Eight pistons move inside a pipetting head, and this piece covers them. It hangs under a neck of 26 x 38, whose underside centre is the datum; the neck has M3 threads at (8.3, -13.5) and (-8.3, 13.5). Four 5 mm steel pillars pass up into the neck at (-8.3, -13.5), (8.3, -4.5), (-8.3, 4.5) and (8.3, 13.5), and carry all tip loads. An 8 mm push rod runs in the middle. The piston bar, 17 x 80, rises to 2 mm below the neck. A cylinder block of 24.2 x 84.2 with corners of 6.1, topped by a seal plate of the same outline, begins 33 down. At 62 down an ejector collar, 28 x 88 with corners of 8, rests against the cover with about 5 N. The head is wiped with alcohol. Volume is 150 a year.

Since the pillars take the tip loads, the cover normally bears only the collar's few newtons and can be thin. It is printed in PA12 powder: a deep, narrow box is slow to mill, and 150 a year do not pay for a mould.

Outside it follows the collar, 28 x 88 with corners of 8, so the head looks like one block and has no ledge between the two. Walls of 1.6 leave 0.3 mm round the cylinder block. The roof is 2 thick, which fills the gap between neck and piston bar, and so it is also the bar's upper stop. Two countersunk M3 screws go up through it into the neck, with their heads flush so that the bar can rest there.

The pillars pass through holes of 5.6 and never touch it. The top edge is rounded by 2.5, except where the neck needs a flat seat.

The model, in CadQuery:

```python
"""Head shell. A cover only: it hangs on the neck, and the pillars pass through its roof.

Its zero is the centre of its open lower end, 62 below the neck's underside, and z points up.
"""

import cadquery as cq

CLEARANCE = {2.5: 2.9, 3: 3.4, 4: 4.5, 5: 5.5, 6: 6.6, 8: 9.0}
COUNTERSINK = {3: 6.8, 4: 9.1, 5: 11.3}
BODY = (36, 38)
SHELL, SHELL_R, SHELL_Z = (28, 88), 8, (305, 367)
NECK = (26, BODY[1])
CHANNELS = [(k - 3.5) * 9 for k in range(8)]  # ANSI/SLAS 4 microplate wells, 9 apart
SHELL_WALL, SHELL_ROOF, SHELL_GAP = 1.6, 2, 0.3
GAP_X = 8.3
GAPS = [(-GAP_X * (-1) ** k, y) for k, y in enumerate(CHANNELS)]
PILLARS_AT = GAPS[2:6]
PILLAR_D = 5
BUSH = (8, 11, 20)

height = SHELL_Z[1] - SHELL_Z[0]
LOW = (True, True, False)

# seat of the neck
seat = (
    cq.Workplane("XY", origin=(0, 0, height - 3))
    .box(*NECK, 3, centered=LOW)
    .edges("|Z")
    .fillet(3)
)

cavity = (
    cq.Workplane("XY")
    .box(SHELL[0] - 2 * SHELL_WALL, SHELL[1] - 2 * SHELL_WALL, height - SHELL_ROOF, centered=LOW)
    .edges("|Z")
    .fillet(SHELL_R - SHELL_WALL)
)

part = (
    cq.Workplane("XY")
    .box(*SHELL, height, centered=LOW)
    .edges("|Z")
    .fillet(SHELL_R)
    .faces(">Z")
    .edges()
    .fillet(2.5)
    .union(seat)
    .cut(cavity)
)

# pillars and bush pass through the roof
top = cq.Workplane("XY", origin=(0, 0, height))
part = part.copyWorkplane(top).pushPoints(PILLARS_AT).hole(PILLAR_D + 2 * SHELL_GAP)
part = part.copyWorkplane(top).hole(BUSH[0] + 1)

# M3 screws, sunk into the roof from below; x runs backwards on this plane
ceiling = cq.Workplane(cq.Plane((0, 0, height - SHELL_ROOF), (-1, 0, 0), (0, 0, -1)))
part = (
    part.copyWorkplane(ceiling)
    .pushPoints(PILLARS_AT[::3])
    .cskHole(CLEARANCE[3], COUNTERSINK[3], 90)
)

result = part
```
